Operators of a palletizing robot bolt scanners and hose carriers to both sides of its turning frame, up to 20 kg a side, and this piece gives them a seat. The frame offers one M16 thread, 29 mm deep, in a round machined pad of 64 mm. Measured from that thread, the equipment's two feet, each up to 32 mm long, are held by M12 screws 118 mm to the rear and 38 mm to the front, and they sit 29 mm out from the pad. A gearbox flange leaves 80 mm of room to the front; the robot is hosed down, and 400 pieces are needed a year.

One screw holds the piece, so friction on the pad must stop it from turning. At 2 g, 20 kg on the rear foot gives 400 N × 0.118 m = 47 N m. An M16 screw with about 80 kN of preload holds some 0.15 × 80,000 × 0.015 = 180 N m.

A length of S355 flat bar, 44 × 32, does the job with little work. It is sawn to 190, from 135 behind the screw to 55 ahead of it, which stays clear of the gearbox flange.

Each end has a land 34 long, milled 3 deep. This gives the feet a true face at 29, and the step keeps them from turning. The M12 holes are blind and threaded 19 deep. The M16 head sinks into a 27 mm counterbore, 17 deep, so nothing stands above the bar. Lands and holes are cut in one set-up.

CAD program (OpenSCAD, mm):

```openscad
// Upper bracket.

$fn = 96;

eps = 0.01;

// the upper bracket, from its screw; it has a land at each end
SPACER_BAR_X = [-135, 55];
SPACER_BAR_W = 44;
SPACER_BAR_T = 32;
SPACER_LAND = [34, 3];  // length, depth
SPACER_LANDS = [SPACER_BAR_X[0] + SPACER_LAND[0] / 2, SPACER_BAR_X[1] - SPACER_LAND[0] / 2];

CLEAR_D = 17.5;  // M16 clearance
SEAT_D = 27;
SEAT_DEPTH = 17;

THREAD_D = 12;  // M12
THREAD_DRILL_D = 10.3;
THREAD_DEPTH = 19;
DRILL_DEPTH = 26;

module bar() {
    land_z = SPACER_BAR_T - SPACER_LAND[1];
    rotate([90, 0, 0])
        linear_extrude(SPACER_BAR_W, center = true)
            polygon([
                [SPACER_BAR_X[0], 0],
                [SPACER_BAR_X[1], 0],
                [SPACER_BAR_X[1], land_z],
                [SPACER_BAR_X[1] - SPACER_LAND[0], land_z],
                [SPACER_BAR_X[1] - SPACER_LAND[0], SPACER_BAR_T],
                [SPACER_BAR_X[0] + SPACER_LAND[0], SPACER_BAR_T],
                [SPACER_BAR_X[0] + SPACER_LAND[0], land_z],
                [SPACER_BAR_X[0], land_z]
            ]);
}

// Drilled and tapped hole, down from z = 0; threads are plain, at their major diameter.
module tapped_hole() {
    r = THREAD_DRILL_D / 2;
    rotate_extrude()
        polygon([
            [0, 1],
            [0, -DRILL_DEPTH],
            [r, -DRILL_DEPTH + 0.6 * r],
            [r, -THREAD_DEPTH],
            [THREAD_D / 2, -THREAD_DEPTH],
            [THREAD_D / 2, 1]
        ]);
}

difference() {
    bar();

    // screw hole and its seat
    translate([0, 0, -eps])
        cylinder(d = CLEAR_D, h = SPACER_BAR_T + 2 * eps);
    translate([0, 0, SPACER_BAR_T - SEAT_DEPTH])
        cylinder(d = SEAT_D, h = SEAT_DEPTH + eps);

    for (x = SPACER_LANDS)
        translate([x, 0, SPACER_BAR_T - SPACER_LAND[1]])
            tapped_hole();
}
```
